- Carries the navigation sensors on top of a driverless truck's mast, inside a plastic hood.
- Datum: middle of the mast bar's front face; x to the right as one looks at that face; y outward from it; z = 0 at 20 mm above the bar's lower edge. The bar is 60 mm square steel tube.
- Lidar: four steel pillars, 16 mm in diameter, at (±36, 20) and (±24, 106).
- Camera post, 20 x 4 mm, at y = 116 to 120.
- Beacon hanging below: M5 threads at (±26, 78), cable at (0, 92).
- Radio on top: M5 screws at (71, 28) and (145, 28).
- Hood: 360 mm wide inside as far as y = 44, narrowing to 204 mm near y = 100; its nose is 147 mm out. It is held by M5 screws from each side at y = 16, z = 22.
- Everything on it weighs about 4 kg.
- Build rate 120 a year.

The base is a bracket that sticks out from a tube, so it is welded along its rear edge. I take 5 mm S235, laser-cut and folded. With 4 kg about 70 mm out, bending at the weld is only about 2 MPa. The thickness is for threads and for a steady lidar.

Two ears, 32 mm long, are folded up to 36 mm at the sides. Their outer faces lie 360 mm apart and fit the hood's inside, and each has an M5 thread for its screw. The hood thus needs no bosses of its own.

In front of the ears the plate narrows to 322 mm, then follows the hood's taper to a nose 137 mm out, 10 mm short of the hood.

The radio's holes are tapped in the plate. The beacon's are 5.5 mm clearance holes, as its threads are in the beacon, and a 12 mm hole between them and the nose passes its cable. Pillars and camera post are welded on top.

The model, in build123d:

```python
"""Pod base. Here y = 0 lies 138 mm behind the bar's front face, and -y points outward; x and z are as in the brief."""

from build123d import *

BAR_FRONT = -138
POD_X = 183
POD_SHOULDER = -182
POD_CHEEK, POD_NOSE, POD_SHELL = (105, -240), -288, 3
POD_BASE_Z, POD_BASE_T, POD_SCREW = 2040, 5, (-154, 2062)
BEACON_Y = -230
X = Vector(1, 0, 0)
Z = Vector(0, 0, 1)
CLEAR = {3: 3.4, 4: 4.5, 5: 5.5, 6: 6.6, 8: 9, 10: 11, 12: 13.5, 16: 17.5}
ON_BASE = (Align.CENTER, Align.CENTER, Align.MIN)
CUT = Mode.SUBTRACT


def level(spots, z):
    return [(x, y, z) for x, y in spots]


def both_sides(half):
    return [*half, *[(-x, y) for x, y in reversed(half) if x]]


def facing(at, way):
    return Plane(at, z_dir=way).location


def pegs(d, length, spots, way=Z, mode=Mode.ADD):
    with Locations(*[facing(p, way) for p in spots]):
        Cylinder(d / 2, length, align=ON_BASE, mode=mode)


def holes(d, depth, spots, way=-Z):
    pegs(d, depth, spots, way, CUT)


def parallel(points, by):
    """An open line of straights, moved to its right."""
    ways = [(Vector(b) - Vector(a)).normalized() for a, b in zip(points, points[1:])]
    rights = [Vector(w.Y, -w.X) for w in ways]
    moves = [(a + b) / (1 + a.dot(b)) for a, b in zip([rights[0], *rights], [*rights, rights[-1]])]
    return [(p[0] + by * m.X, p[1] + by * m.Y) for p, m in zip(points, moves)]


def folded(inside, t, radius):
    """The section of a bent sheet: its inner line runs anticlockwise, and the metal lies outside it."""
    outside = parallel(inside, t)
    with BuildSketch() as section:
        with BuildLine():
            FilletPolyline(*inside, radius=radius)
            FilletPolyline(*outside, radius=radius + t)
            Line(inside[0], outside[0])
            Line(inside[-1], outside[-1])
        make_face()
    return section.sketch


RADIO, RADIO_AT = (36, 90, 60), (108, -166)
BEACON_SCREWS = [(u, BEACON_Y + 14) for u in (-26, 26)]

x, t = POD_X - POD_SHELL - POD_BASE_T, POD_BASE_T
with BuildPart() as base:
    extrude(Plane.XZ.offset(-BAR_FRONT) * folded([(-x, 36), (-x, t), (x, t), (x, 36)], t, t), 32)
    with BuildSketch():
        Polygon(*both_sides([(45, POD_NOSE + 13), (POD_CHEEK[0] - 4, POD_CHEEK[1] + 4), (x - 14, POD_SHOULDER - 6), (x - 14, BAR_FRONT)]), align=None)
    extrude(amount=t)
    holes(12, t, [(0, BEACON_Y, t)])
    holes(CLEAR[5], t, level(BEACON_SCREWS, t))
    for s in (-1, 1):
        holes(5, t, [(s * (x + t), POD_SCREW[0], POD_SCREW[1] - POD_BASE_Z)], -s * X)
    holes(5, t, [(RADIO_AT[0] + s * (RADIO[1] / 2 - 8), RADIO_AT[1], t) for s in (-1, 1)])

result = base.part
```
